Air at 8 bar crosses from one half of a tool changer to the other through this piece, which needs at least 6 mm of clear bore and is made 300 times a year. Heights count from the deck it is fixed to: below lie a 15 mm H7 seat, 5.2 mm deep, with a 12 × 1.5 mm O-ring on its floor, and an M10 × 1 thread down to 16.6 mm. Above, when docked, the other half's face stands at 3 mm; its 12 mm bore is 8 mm deep, with the middle of an O-ring at 7.5 mm, and the piece enters that ring at every docking.

It has to be round, true and smooth, so I turn it from 7075-T6 and hard anodise it against wear. The nose is 11.8 mm across, which leaves 0.1 mm of radial room in the bore. A thread can't centre it that well. A 14.98 mm pilot, 4 mm long, does so, and is turned in the same chucking as the nose.

The pilot leaves 1.2 mm for the 1.5 mm O-ring beneath, a squeeze of 20%. A 17.5 mm collar stops on the deck and sets that gap. It is 2.5 mm high, so it clears the other half by 0.5 mm.

The nose stands 10 mm high. An 18° lead-in, blended with a 2 mm radius, spares the other half's O-ring, and the full diameter still passes its middle by 0.7 mm. The air way is 6.2 mm at its narrowest. A 6 mm hexagon broached in it takes the key, and ends 0.5 mm above the thread relief, where the wall is 1.2 mm.

The model, in CadQuery:

```python
"""Spigot."""

from math import cos, radians, tan
import cadquery as cq

LEAD_IN = 0.5
DRILL_POINT = 140
M10_FINE = (10, 1, 9)
SEAL_BORE = 12
SPIGOT_D, SPIGOT_HEIGHT, SPIGOT_BORE = SEAL_BORE - 0.2, 10, 7
SPIGOT_LEAD, SPIGOT_BLEND_R = (0.5, 1.5), 2  # 18 degree lead-in to ISO 3601-2 for the robot half's O-ring, across and along
COLLAR_D, COLLAR_HEIGHT = 17.5, 2.5
PILOT_D, PILOT_LENGTH, PILOT_PLAY, PILOT_LEAD = 15, 4, 0.02, 0.3  # centres the spigot in an H7 seat
SPIGOT_SHANK, SPIGOT_RELIEF_D, SPIGOT_RELIEF, SPIGOT_KEY, SPIGOT_WAY = 15, 8.6, 2, 6, 6.2
SPIGOT_KEY_DEPTH = 6


def point_length(d, point=DRILL_POINT):
    return d / 2 / tan(radians(point / 2))


def revolved(*points):
    """A section through (radius, height) points, revolved about z."""
    return cq.Workplane("XZ").polyline(points).close().revolve(360, (0, 0, 0), (0, 1, 0))


def drill(z, d, depth, point=DRILL_POINT):
    """The cutter for a hole that ends in the drill's point."""
    return revolved((0, z), (d / 2, z), (d / 2, z - depth), (0, z - depth - point_length(d, point)))


def hexagon(z, across, height):
    """A hexagon from that height on."""
    return cq.Workplane("XY", origin=(0, 0, z)).polygon(6, across / cos(radians(30))).extrude(height)


thread, relief, pilot, nose = M10_FINE[0] / 2, SPIGOT_RELIEF_D / 2, (PILOT_D - PILOT_PLAY) / 2, SPIGOT_D / 2
thread_top, ramp = -PILOT_LENGTH - SPIGOT_RELIEF, SPIGOT_HEIGHT - SPIGOT_LEAD[1]
spigot = revolved(
    (0, -SPIGOT_SHANK), (relief, -SPIGOT_SHANK), (thread, thread - relief - SPIGOT_SHANK), (thread, thread_top),
    (relief, thread_top), (relief, -PILOT_LENGTH), (pilot - PILOT_LEAD, -PILOT_LENGTH), (pilot, PILOT_LEAD - PILOT_LENGTH),
    (pilot, 0), (COLLAR_D / 2, 0), (COLLAR_D / 2, COLLAR_HEIGHT - LEAD_IN), (COLLAR_D / 2 - LEAD_IN, COLLAR_HEIGHT),
    (nose, COLLAR_HEIGHT), (nose, ramp), (nose - SPIGOT_LEAD[0], SPIGOT_HEIGHT), (0, SPIGOT_HEIGHT))
spigot = (
    spigot
    .edges("%CIRCLE").filter(lambda e: abs(e.Center().z - ramp) < 1e-3).fillet(SPIGOT_BLEND_R)
    .cut(drill(SPIGOT_HEIGHT, SPIGOT_BORE, SPIGOT_HEIGHT - COLLAR_HEIGHT))
    .faces(">Z").workplane(origin=(0, 0, 0)).hole(SPIGOT_WAY)
    # Hexagon for the key that screws it home
    .cut(hexagon(COLLAR_HEIGHT, SPIGOT_KEY, -SPIGOT_KEY_DEPTH))
)

result = spigot
```
